Under a toy truck's control panel, four switches have to work from one soft part, which also returns the controls to rest. Datum: x from the truck's centre line, y rearward from the front axle, heights from the circuit board's upper face, on which the part lies.

The switch points are at x 52 and 63, in rows at y 88 and 114. Each closes a pair of bare tracks through a bought carbon pill, 2.5 mm across and 0.5 thick. The controls rest at height 4.7 and travel 1.5 mm down. They should be lightly preloaded, and 2 to 4 N should press them. At x 52 a button's skirt, 4.4 to 5.7 mm in radius, lands on the part at the end of its stroke, at height 1.0.

A 5.6 mm boss at (62, 101) and a 3.4 mm post at (49, 101) pass through to the board. 100,000 a year, for indoor play.

Silicone stays springy for a very large number of presses and can be moulded straight onto the carbon pills, so switch and return spring become one piece. All four keys share a 1 mm base, which puts the landing face for the buttons' skirts at the right height.

Each key is a hollow cone, 5 mm high. The controls rest at 4.7, so they preload it by 0.3 mm. The thin flank, about 0.65 mm, folds under the finger. The pill hangs 1 mm above the board and therefore closes after 0.7 mm of travel; the rubber above it takes the other 0.8. The key's foot has a radius of 4.2 mm and stays inside the button's skirt.

The holes for boss and post are 0.3 mm tight, so the mat holds itself in place while the board is put on. The flank's force depends on the rubber's hardness, and has to be settled on samples.

The keys have to breathe. A flat base would close each hollow all round against the board: its air, squeezed from about 57 to 41 mm³ by the time the pill closes, would add about 1 N to the press, and suction would slow the return. So a channel 2 mm wide and 0.3 mm deep runs in the underside from each hollow to the mat's front or rear edge, whichever is nearer. The buttons' skirts span the channels, and still land at height 1.0.

The part in build123d (millimetres):

```python
"""Console key mat."""

import math
from build123d import *

DRAFT = 1
BOSS_D = 5.6
KEY_HEIGHT = 5
MAT_BASE = 1
PILL_GAP, MAT_GRIP = 1, 0.3  # a key closes after 0.7 mm, and its rubber takes the rest
PILL_D, PILL_THICK = 2.5, 0.5
VENT_WIDTH, VENT_DEPTH = 2, 0.3  # channels in the underside, through which the keys breathe
CONSOLE_ROWS = (88, 114)
GREEN_X = 52
LEVER_X = 72
LEVER_TAIL = 9
CONSOLE_MID = sum(CONSOLE_ROWS) / 2
CONSOLE_KEYS = [(x, y) for x in (GREEN_X, LEVER_X - LEVER_TAIL) for y in CONSOLE_ROWS]
MAT_BOSS = (62, CONSOLE_MID)
MAT_POST = (49, CONSOLE_MID)
MAT_POST_D = 3.4


def slope(degrees):
    return math.tan(math.radians(degrees))


CUT = Mode.SUBTRACT


def outline(*corners, inset=0):
    """A face through corners (x, y) or (x, y, radius), its edges moved inward by inset."""
    points, radii = [Vector(*c[:2]) for c in corners], [c[2] if len(c) > 2 else 0 for c in corners]
    if sum(a.cross(b).Z for a, b in zip(points, points[1:] + points[:1])) < 0:
        points, radii = points[::-1], radii[::-1]
    runs = []
    for k, (point, radius) in enumerate(zip(points, radii)):
        come, go = (point - points[k - 1]).normalized(), (points[(k + 1) % len(points)] - point).normalized()
        turn = math.atan2(come.cross(go).Z, come.dot(go))
        inward = Vector(0, 0, 1).cross(come + go).normalized()
        point += inward * (inset / math.cos(turn / 2))
        radius = max(radius - math.copysign(1, turn) * inset, 0) if radius else 0
        leg, rise = radius * abs(math.tan(turn / 2)), radius * (1 / math.cos(turn / 2) - 1)
        runs.append([point - come * leg, point + inward * math.copysign(rise, turn), point + go * leg] if radius else [point])
    edges = []
    for run, following in zip(runs, runs[1:] + runs[:1]):
        if len(run) > 1:
            edges.append(Edge.make_three_point_arc(*run))
        if (run[-1] - following[0]).length > 1e-6:
            edges.append(Edge.make_line(run[-1], following[0]))
    return Face(Wire(edges))


def pad(x0, x1, y0, y1, radius=0, inset=0):
    return outline((x0, y0, radius), (x1, y0, radius), (x1, y1, radius), (x0, y1, radius), inset=inset)


def spot(x, y, width, length, radius=0, inset=0):
    return pad(x - width / 2, x + width / 2, y - length / 2, y + length / 2, radius, inset)


def draw(face, z0, z1, mode=Mode.ADD, draft=DRAFT, on=Plane.XY):
    """Extrudes the face from level z0 to z1, narrowing by the draft."""
    with BuildPart(mode=Mode.PRIVATE) as feature:
        extrude(face, abs(z1 - z0), taper=draft)
    add(on.offset(z0).location * (feature.part if z1 > z0 else feature.part.mirror(Plane.XY)), mode=mode)


def peg(x, y, d, z0, z1, mode=Mode.ADD, draft=0, on=Plane.XY):
    """A round feature, d across at level z0, that widens by the draft toward z1."""
    base = Plane(on.from_local_coords((x, y, z0)), x_dir=on.x_dir, z_dir=on.z_dir * math.copysign(1, z1 - z0))
    height = abs(z1 - z0)
    add(Solid.make_cone(d / 2, d / 2 + height * slope(draft), height, base) if draft else Solid.make_cylinder(d / 2, height, base), mode=mode)


def spin(*corners, mode=Mode.ADD, on=Plane.XY, inset=0):
    """Revolves a profile (radius, height) about the plane's normal."""
    with BuildPart(mode=Mode.PRIVATE) as feature:
        revolve(Plane.XZ.location * outline(*corners, inset=inset), Axis.Z)
    add(on.location * feature.part, mode=mode)


def key_form(x, y, inset=0):
    """The hollow under a key: its skirt folds until the pill meets the board."""
    spin((0, -1), (3.4 + inset, -1), (3.4 + inset, MAT_BASE - 0.1), (2 + inset, 2.6 + inset), (0, 2.6 + inset), on=Plane((x, y, 0)))


def key_mat(base, keys, holes, windows=()):
    """Silicone mat; a carbon pill is bonded under each key in the mould."""
    with BuildPart(mode=Mode.PRIVATE) as mat:
        draw(base, 0, MAT_BASE, draft=0)
        for x, y in keys:
            spin((0, 0), (4.2, 0), (4.2, MAT_BASE), (2.5, 3), (2.2, KEY_HEIGHT), (0, KEY_HEIGHT), on=Plane((x, y, 0)))
            with BuildPart(mode=CUT):
                key_form(x, y)
            peg(x, y, PILL_D, PILL_GAP + PILL_THICK, 3, draft=3)
        for x, y, d in holes:
            peg(x, y, d, -1, MAT_BASE + 1, CUT)
        for x, y in windows:
            draw(spot(x, y, 4.4, 2.4, 0.5), -1, MAT_BASE + 1, CUT, 0)
    return mat.part


base = pad(MAT_POST[0] - 4, CONSOLE_KEYS[-1][0] + 4.8, CONSOLE_ROWS[0] - 5.5, CONSOLE_ROWS[1] + 5.5, 2)
with BuildPart() as mat:
    add(key_mat(base, CONSOLE_KEYS, [(*MAT_BOSS, BOSS_D - MAT_GRIP), (*MAT_POST, MAT_POST_D - MAT_GRIP)]))
    # Air channels from the hollows out past the nearer edge
    for x, y in CONSOLE_KEYS:
        draw(spot(x, y + math.copysign(4, y - CONSOLE_MID), VENT_WIDTH, 8), -1, VENT_DEPTH, CUT, 0)

result = mat.part
```
